Lower half of a battery display on an exercise machine's mast. Datum: the middle of its underside; x towards the user, y across, z up.

- Upper shell: meets it at z = 18 on a plan of 168 × 132 mm, corner radius 16. It has screw posts above the board's holes.
- Circuit board: 80 × 66 mm, underside at z = 19, 3.2 mm holes at x = -28 and 40, y = ±27.
- Mast plate, against the underside: 4.6 mm holes at x = 16 and 60, y = ±33; leads come up at x = 38.
- Tray with two AAA cells: 24.5 × 52 × 12 mm, at x = -53, changed from below.
- Battery door: 78 × 33 × 1.8 mm, flush, with M3 screws at x = -53, y = ±33. It is opened often, and children must not open it.
- 20,000 a year.

All the fixings come from below, so the visible top stays plain. I mould the base in ABS with 2.2 mm walls. The sides slope in towards the floor, which gives draft and makes the case look thin.

Four posts carry the board at z = 19. They are hollow from below, so one screw in each passes through base and board into the upper shell. Four screws thus close the case and clamp the board. Four more bosses, up to z = 12 with 3.2 mm pilot holes, take tapping screws through the mast's plate.

The battery bay is a walled pocket, 27 × 58 mm, with a recess for the door that has about 0.2 mm of play. ABS threads would strip under repeated use, so the door's bosses have 4 mm holes for brass inserts, pressed in hot. An 18 mm hole passes the leads, and an 8 mm one the cells' wires.

The part in CadQuery (millimetres):

```python
"""Console base."""

import math
import cadquery as cq

SIDES = (-1, 1)
CONSOLE_L = 168
CONSOLE_W = 132
CONSOLE_SEAM = 18
CONSOLE_WALL = 2.2
CONSOLE_X = -38
PLATE_SCREWS = [(x, y) for x in (-22, 22) for y in (-33, 33)]
BOARD_X = 6
BOARD_Z = 19
BOARD_SCREWS = [(BOARD_X + x, y) for x in (-34, 34) for y in (-27, 27)]
BAY_X, BAY_L, BAY_W, BAY_H, DOOR_L, DOOR_W, DOOR_T, DOOR_SCREW_Y = -53, 58, 27, 15, 78, 33, 1.8, 33
DOOR_SCREWS = [(BAY_X, s * DOOR_SCREW_Y) for s in SIDES]
INSERT_D = 4
INSERT_FLOOR = DOOR_T + 7
BAY_HOLE_D = 8  # passes a JST PH plug


def slope(degrees):
    return math.tan(math.radians(degrees))


def outline(plan, inset=0, z=0):
    """A rounded (length, width, radius, x) rectangle, set in by inset."""
    length, width, radius, x = plan
    return (
        cq.Sketch()
        .rect(length - 2 * inset, width - 2 * inset)
        .vertices()
        .fillet(radius - inset)
        .moved(cq.Location((x, 0, z)))
    )


def drafted(plan, *levels):
    """A solid through the outline at each (height, inset)."""
    return cq.Workplane("XY").placeSketch(*[outline(plan, inset, z) for z, inset in levels]).loft(ruled=True)


def cones(points, d, z0, z1, draft=0.75):
    """Bosses or core pins that are d across at z0 and widen toward z1."""
    height = abs(z1 - z0)
    cone = cq.Solid.makeCone(
        d / 2, d / 2 + height * slope(draft), height, cq.Vector(0, 0, z0), cq.Vector(0, 0, z1 - z0)
    )
    return cq.Workplane("XY").pushPoints(points).eachpoint(lambda loc: cone.moved(loc))


def drills(points, d, depth):
    return cq.Workplane("XY").pushPoints(points).circle(d / 2).extrude(depth)


CONSOLE_PLAN = (CONSOLE_L, CONSOLE_W, 16, 0)
BAY_PLAN = (BAY_W, BAY_L, 2, BAY_X)
DOOR_PLAN = (DOOR_W, DOOR_L, 4, BAY_X)
CASE_SCREW_Z = BOARD_Z - 2
PLATE_POINTS = [(x - CONSOLE_X, y) for x, y in PLATE_SCREWS]

w = CONSOLE_WALL
base = (
    drafted(CONSOLE_PLAN, (0, 9), (CONSOLE_SEAM - 7, 0.3), (CONSOLE_SEAM, 0))
    .cut(drafted(CONSOLE_PLAN, (w, 10), (CONSOLE_SEAM - 6.2, w + 0.3), (CONSOLE_SEAM, w)))
    .union(drafted(DOOR_PLAN, (w, -1.8), (DOOR_T + w, -1.7)))
    .union(drafted(BAY_PLAN, (w, -2.3), (BAY_H + 2, -2)))
    .union(cones(DOOR_SCREWS, 2 * INSERT_D, INSERT_FLOOR + 1.6, w))
    .union(cones(PLATE_POINTS, 8.4, 12, w))
    .union(cones(BOARD_SCREWS, 9.6, BOARD_Z, w))
    .cut(drafted(DOOR_PLAN, (0, -0.25), (DOOR_T, -0.15)))
    .cut(drafted(BAY_PLAN, (DOOR_T, -0.3), (BAY_H, 0)))
    .cut(cones(BOARD_SCREWS, 6.2, CASE_SCREW_Z, 0))
    .cut(drills(BOARD_SCREWS, 3.2, 30))
    .cut(drills(DOOR_SCREWS, INSERT_D, INSERT_FLOOR))
    .cut(cones(PLATE_POINTS, 3.2, 0, BAY_H, 0.55))
)
holes = [(18, -CONSOLE_X, 0), (BAY_HOLE_D, BAY_X, (BAY_L - BAY_HOLE_D) / 2 - 0.5)]
for d, x, y in holes:
    base = base.cut(drills([(x, y)], d, 60))

result = base
```
